To drop the tips of an 8-channel pipette, the thumb pushes a steel toe 6 mm down; the toe stays with the handle while the head turns to any angle, and this part passes the push to two 2 mm rods in the head, 36 mm either side of the axis. The rods carry it between clips whose faces are 5 mm apart; from the lower face, the toe's underside is 35 mm up at rest, 7 mm wide, with its inner edge 3.8 mm from the axis. Between them the part runs through a neck, 6.8 to 28 mm up, with a 10.9 mm bore that widens upward, and round a moving 6 mm drive tube. The head leaves 41 mm to either side along the row, 8 mm in front and behind, 5.3 mm above the lower clip face beside the neck and 6.4 mm below it; the push can reach 60 N, and 6,000 are needed a year.

Because the toe can meet the head at any angle, the push is taken on the end of a round tube. A yoke at its foot spreads the push to the rods.

The tube is 35 mm long with a 1.3 mm wall. It tapers from 10.6 to 9.9 mm outside, and its bore from 8 to 7.3 mm, so that the long core draws out. At the neck's lower end it has about 0.2 mm of room all round. At the top, the bore clears the drive tube by 0.6 mm, and the toe ends on the ring without reaching over the bore.

The yoke is 5 mm high, to fit between the clips, and 9 mm wide. Pockets from below keep its walls near 2 mm, so it cools evenly. With the toe off centre, one rod takes 60 × 40.4 / 72 = 34 N, which makes 34 × 30 / 22 mm³ = 46 MPa at the pocket's inner end. Glass-filled nylon, PA6-GF30, carries that, and injection moulding forms tube and yoke in one piece.

CAD program (FreeCAD, mm):

```python
"""Ejector collar. A tube that takes the push at any angle of the head, on a yoke that carries the rods"""

import math
import FreeCAD as App
import Part
from FreeCAD import Vector

DRAFT = 0.6
SLOPE = math.tan(math.radians(DRAFT))
ROD_D = 2
ROD_X = 36
YOKE_Y, YOKE_H, YOKE_W, COLLAR_D, COLLAR_TOP_Y = 59.5, 5, 9, 10.6, 94.5


def post(d, z0, z1):
    """A round post or core pin, d across at z0, that narrows by the draft toward z1."""
    h = z1 - z0
    return Part.makeCone(d / 2, d / 2 - h * SLOPE, h, Vector(0, 0, z0))


def rib(x, y, z0, z1):
    """A block that narrows by the draft from z0 toward z1."""
    wires = []
    for z, inset in ((z0, 0), (z1, (z1 - z0) * SLOPE)):
        xa, xb = min(x) + inset, max(x) - inset
        ya, yb = min(y) + inset, max(y) - inset
        wires.append(Part.makePolygon([
            Vector(xa, ya, z), Vector(xb, ya, z), Vector(xb, yb, z), Vector(xa, yb, z), Vector(xa, ya, z)]))
    return Part.makeLoft(wires, True, True)


def yoke(length, width, h):
    """A bar with round ends that narrows by the draft from its base up."""
    r0, r1 = width / 2, width / 2 - h * SLOPE
    end_x = length / 2 - r0
    profile = Part.makePolygon([
        Vector(-end_x, -r0, 0), Vector(-end_x, r0, 0), Vector(-end_x, r1, h), Vector(-end_x, -r1, h),
        Vector(-end_x, -r0, 0)])
    bar = Part.Face(profile).extrude(Vector(2 * end_x, 0, 0))
    half_cone = Part.makeCone(r0, r1, h, Vector(0, 0, 0), Vector(0, 0, 1), 180)
    ends = []
    for s in (-1, 1):
        end = half_cone.copy()
        end.rotate(Vector(0, 0, 0), Vector(0, 0, 1), -90 * s)
        end.translate(Vector(s * end_x, 0, 0))
        ends.append(end)
    return bar.multiFuse(ends).removeSplitter()


top, reach = COLLAR_TOP_Y - YOKE_Y, ROD_X + 2.4
part = yoke(2 * reach, YOKE_W, YOKE_H)
for s in (-1, 1):
    part = part.cut(rib((s * 6, s * (ROD_X - 2.4)), (-2.2, 2.2), 0, YOKE_H - 1.6))
part = part.fuse(post(COLLAR_D, 0, top)).removeSplitter()
part = part.cut(post(COLLAR_D - 2.6, 0, top))
for x in (-ROD_X, ROD_X):
    part = part.cut(Part.makeCylinder(ROD_D / 2 + 0.05, YOKE_H, Vector(x, 0, 0)))

result = part.removeSplitter()
Part.show(result)
```
